Behind a robot's left shoulder the back of a joint drive stands open, with its circuit board and plugs. Something has to screen it from the rear and the outer side, against knocks and snagging.

Measure x to the robot's left and y to its rear from the chest plate's centre, and heights from the plate's upper face.
- The plate is 10 mm thick, with countersunk M4 holes from below at (70, 145) and (134, 135).
- Its edge runs straight from (216, 45) to (165, 140) and on to (70, 165). Stay inside it.
- The drive's axis is level, 58 mm up. Its top is at 108 mm.
- Its rear end is a disc 86 mm across, centred at (101, 95) and facing back and inward, 35 degrees from y. Cable loops stand 33 mm beyond it, within 36 mm of the drive's axis.
- The drive's mount stands on the plate. Its outer flank runs from (200, 46) to (150, 118).
- Load: bumps only. Dusty air.
- One a year.

For a single curved screen I choose PA12, printed from powder: no mould, and the fixing points grow with the wall.

The wall follows the plate's edge, up to 12 mm inside it, from (52, 153) round to (205, 55), and so passes outside the drive's rear end and its cables, and 5 mm clear of the mount. It is 112 mm high, 4 mm above the drive. Most of it rises straight. Near the top it curls inward by 18 mm, which stiffens the free edge and turns it away from anything that could snag.

The wall is 3.5 mm, measured level towards (110, 40); square to its face it is about 3.2 mm at the two ends. At the curl it leans about 45 degrees, which would thin it, so it grows to 5.5 mm there.

Two bosses, 14 mm across and 12 mm high, merge with the wall over the plate's holes. Each has a 5 mm hole, 8 mm deep, for an M4 insert.

The part in build123d (millimetres):

```python
"""Left shoulder cover. z = 0 is the chest plate's underside, so the cover stands on z = 10."""

from functools import cache
from build123d import *

CHEST_T = 10
COVER_WALL = [(52, 153), (100, 151), (152, 134), (184, 92), (205, 55)]
COVER_H, COVER_CURL, COVER_THICK = 112, 18, 3.5


def top(z):
    return Plane.XY.offset(z)


def bottom(z):
    """Faces down; its spots are (x, -y)."""
    return Plane((0, 0, z), (1, 0, 0), (0, 0, -1))


def under(spots):
    return [(x, -y) for x, y in spots]


def discs(plane, spots, d):
    with BuildSketch(plane) as sketch:
        with Locations(*spots):
            Circle(d / 2)
    return sketch.sketch


def pad(sketch, height):
    """Raises a sketch along its plane's z."""
    extrude(sketch, amount=height)


def pocket(sketch, depth):
    """Sinks a sketch against its plane's z."""
    extrude(sketch, amount=-depth, mode=Mode.SUBTRACT)


COVER_SPOTS = [(70, 145), (134, 135)]


def cover_section(z, curl, thick):
    points = [Vector(x, y) + (Vector(110, 40) - Vector(x, y)).normalized() * curl for x, y in COVER_WALL]
    inner = [p + (Vector(110, 40) - p).normalized() * thick for p in points]
    with BuildSketch(top(z)) as sketch:
        with BuildLine():
            Spline(*points), Spline(*inner), Line(points[0], inner[0]), Line(points[-1], inner[-1])
        make_face()
    return sketch.sketch


@cache
def make_left_shoulder_cover():
    with BuildPart() as cover:
        loft([cover_section(CHEST_T + COVER_H * k / 10, COVER_CURL * (k / 10) ** 6, COVER_THICK + 2 * (k / 10) ** 6) for k in range(11)])
        pad(discs(top(CHEST_T), COVER_SPOTS, 14), 12)
        pocket(discs(bottom(CHEST_T), under(COVER_SPOTS), 5), 8)
    return cover.part


result = make_left_shoulder_cover()
```
